In a rotary microtome a crank pin drives the carriage up and down through a level slot. This part sits on the pin and slides in the slot; 300 are needed a year.

The steel pin is 10 mm in diameter, circles at 30 mm radius and stands 8 mm out of the crank's face. The slot, in aluminium, is 20 mm high and 8.5 mm deep. Its mouth lies 1.5 mm from the crank's face, and it ends 42 mm behind the shaft's axis; forward it runs on for 112 mm.

The part slides 30 mm to each side of the shaft's axis, at up to 93 turns a minute, or 293 mm/s. It passes on up to 50 N, upward or downward. Play here is felt as a knock when the load reverses. It runs greased, at 10 to 40 °C.

A bare pin would touch the aluminium slot along a line and soon wear a groove. The block spreads the load over flat faces: 20 mm of straight flank, 8 mm of it deep in the slot, gives 50/(20 × 8) = 0.3 MPa. On the pin it is 50/(10 × 7.5) = 0.7 MPa. Tin bronze suits both partners at such pressures, and the simple shape is milled from bar and reamed.

The height is 19.96 mm, which leaves 0.04 mm in the slot, and the bore is 10.03 mm, so little play is left to knock.

A length of 22 mm keeps the block wholly in the slot: at the rear end of its travel it reaches 30 + 11 = 41 mm of the 42 mm available.

Between the slot's floor and the crank's face there are 10 mm. At 9 mm thick the block is held endwise by those two faces and needs no fastener. Its four edges parallel to the pin are rounded to 1 mm.

The model, in CadQuery:

```python
"""Sliding block."""

import cadquery as cq

PLAY = 0.04
SLOT_W = 20

shoe = (
    cq.Workplane("XY")
    .box(22, SLOT_W - PLAY, 9, centered=(True, True, False))
    .edges("|Z")
    .fillet(1)
    .faces(">Z")
    .workplane()
    .hole(10.03)  # runs on an ISO 2338 pin
)

result = shoe
```
